Sheet for the stator core of a 28-pole motor with its rotor outside. The finished core is 15 mm high with its bonding varnish, and we expect to need 63,000 sheets a year.

All sizes are about the core's axis. Inside, the core is glued onto a 27.95 mm tube, and a 2 mm pin stands 0.5 mm proud of a 28 mm circle to fix its angle. Outside, the magnets' faces turn on a 44 mm circle; run-out and tolerances need 0.3 mm there.

There are 24 coils, one to a tooth, each of ten turns of 0.55 mm wire, 0.6 with enamel. They are wound in place through the slot openings and fill radii 15.6 to 19.8 mm. The slots get a 0.12 mm epoxy coat. At the rated 1,550 rpm the field alternates at 362 Hz, and the core should add little to the motor's heat.

At 362 Hz, eddy currents call for thin silicon steel. M270-35A at 0.35 mm makes the core from 42 sheets, and that number a year suits a progressive die. A thin coat insulates each sheet from the next.

The outside is 43.4 mm, which leaves the 0.3 mm gap; the bore is 28 mm for a glue fit. The 24 teeth are 1.8 mm wide with parallel flanks, so the coils sit square and the slots widen outward. The ring behind the slots is about 1.3 mm deep. A tooth's flux splits both ways there, so it needs at least half the tooth's width.

Tooth tips spread to hold the coils in and collect flux. They leave a 1.4 mm mouth, enough for the 0.6 mm wire after coating. Slot corners are rounded to 0.2 mm.

The keyway, 2.1 mm wide and 0.6 deep, clears the pin and lies under a tooth, where the steel is deepest. Between its corners and the slots beside that tooth the ring still narrows to 0.7 mm, short of the 0.9 mm that half a tooth's width asks for, so the steel saturates there. We accept that: the necks are under 1 mm long and serve one tooth in 24, and if that tooth lost a tenth of its flux, the motor would lose 0.4% of its torque.

The model, in FreeCAD:

```python
"""Stator lamination."""

import FreeCAD as App
import Part
from FreeCAD import Vector

TEETH = 24
STATOR_D, STATOR_BORE = 43.4, 28
SHEET_T = 0.35
TOOTH_W, TOOTH_ROOT, TOOTH_NECK = 1.8, 15.3, 20.7
SLOT_MOUTH_W, SLOT_MOUTH_R, SLOT_CORNER_R = 1.4, 21.2, 0.2
TOOTH_PITCH = 360 / TEETH
KEYWAY_W, KEYWAY_DEPTH = 2.1, 0.6

Z = Vector(0, 0, 1)


def slot_corners():
    """One stator slot about +x; its mouth runs out past the rim."""
    turn = App.Rotation(Z, -TOOTH_PITCH / 2)
    flank = [turn.multVec(Vector(x, TOOTH_W / 2, 0)) for x in (TOOTH_ROOT, TOOTH_NECK)]
    side = flank + [Vector(x, -SLOT_MOUTH_W / 2, 0) for x in (SLOT_MOUTH_R, STATOR_D / 2 + 2 * SHEET_T)]
    return side + [Vector(p.x, -p.y, 0) for p in reversed(side)]


def round_corners(prism):
    upright = [e for e in prism.Edges if e.BoundBox.ZLength > SHEET_T / 2]
    return prism.makeFillet(SLOT_CORNER_R, upright)


def slot_outline():
    corners = slot_corners()
    face = Part.Face(Part.makePolygon(corners + corners[:1]))
    return round_corners(face.extrude(Z * SHEET_T))


# The rim's seam is turned into a slot, so that every tooth tip is one face
lamination = Part.makeCylinder(STATOR_D / 2, SHEET_T).rotated(Vector(), Z, TOOTH_PITCH / 2)
lamination = lamination.cut(Part.makeCylinder(STATOR_BORE / 2, SHEET_T))

slot = slot_outline()
lamination = lamination.cut([slot.rotated(Vector(), Z, (i + 0.5) * TOOTH_PITCH) for i in range(TEETH)])

keyway = Part.makeBox(2 * KEYWAY_DEPTH, KEYWAY_W, SHEET_T,
                      Vector(STATOR_BORE / 2 - KEYWAY_DEPTH, -KEYWAY_W / 2, 0))
lamination = lamination.cut(round_corners(keyway))

result = lamination.removeSplitter()
Part.show(result)
```
